The gearbox of our electric linear actuator closes with a rear cover, and the flat joint between them needs a seal that keeps grease in and splashed water out (IP44) from -20 to +55 °C.

The cover has a rebate for it, 0.8 mm deep and 64 x 129 mm with 13.5 mm corners, inside a 1 mm metal rim that the screws pull onto the housing. The housing's wall is 3 mm thick at the joint, with 8 mm bosses round the screws and dowels.

Take the screw axis as datum, 31 mm above the rebate's lower edge. Six M4 screws pass at 27 mm to either side, at heights -21, 21 and 88. Two 4 mm dowels pass at 27.5 mm to either side, at height 56. Just ahead of the joint a gear 53.6 mm across turns on that axis.

Mechanics open this joint to change the motor. We need 4,000 a year.

The metal rim stops the cover at 0.8 mm, so a 1 mm sheet is always squeezed by 20%, however hard the screws are tightened. Nitrile stands the grease and the cold. The piece is flat, so a steel-rule die cuts it from sheet and no mould is needed for 4,000 a year.

The outline is 63.4 x 128.4 mm, 0.3 mm clear of the rim all round, so it drops into the rebate and has some room to spread. The band is 3 mm wide. Only 1.7 mm of that lies on the wall, and the rest overhangs inward, because a 1.7 mm strip would be too limp to cut and lay straight. Its inner edge stays 28.7 mm from the axis at the sides and 27.7 mm below it, and the gear reaches 26.8 mm, so at least 0.9 mm is left.

Pads 10 mm across surround the screws and dowels. Their 4.5 mm holes hold the gasket in place while the cover goes on. The narrowest web, outside a corner screw, is about 1.8 mm.

The part in CadQuery (millimetres):

```python
"""Gasket."""

import cadquery as cq

WIDTH, HEIGHT, CORNER, AXIS_H = 66, 131, 14.5, 32
SCREWS = [(y, z) for y in (-27, 27) for z in (-21, 21, 88)]
WALL = 3
BLEND = 2
SCREW_HOLE = 4.5
SCREW_BOSS = 8
DOWELS = [(-27.5, 56), (27.5, 56)]
GASKET_T = 1
RIM_W = 1


def case_outline(inset=0, boss=0):
    """The gearbox at its joint face; with an inset and a boss, the room inside."""
    outline = (
        cq.Workplane("XY", origin=(0, HEIGHT / 2 - AXIS_H, 0))
        .rect(WIDTH - 2 * inset, HEIGHT - 2 * inset)
        .extrude(GASKET_T)
        .edges("|Z")
        .fillet(CORNER - inset)
    )
    if boss:
        bosses = (
            cq.Workplane("XY")
            .pushPoints(SCREWS + DOWELS)
            .circle(boss / 2)
            .extrude(GASKET_T)
        )
        outline = (
            outline.cut(bosses)
            .edges("|Z")
            .filter(lambda e: abs(e.Center().x) > 24)
            .fillet(BLEND)  # blends the bosses into the wall
        )
    return outline


holes = (
    cq.Workplane("XY")
    .pushPoints(SCREWS + DOWELS)
    .circle(SCREW_HOLE / 2)
    .extrude(GASKET_T)
)

gasket = (
    case_outline(RIM_W + 0.3)
    .cut(case_outline(WALL + 1.3, SCREW_BOSS + 2))
    .cut(holes)
)

result = gasket
```
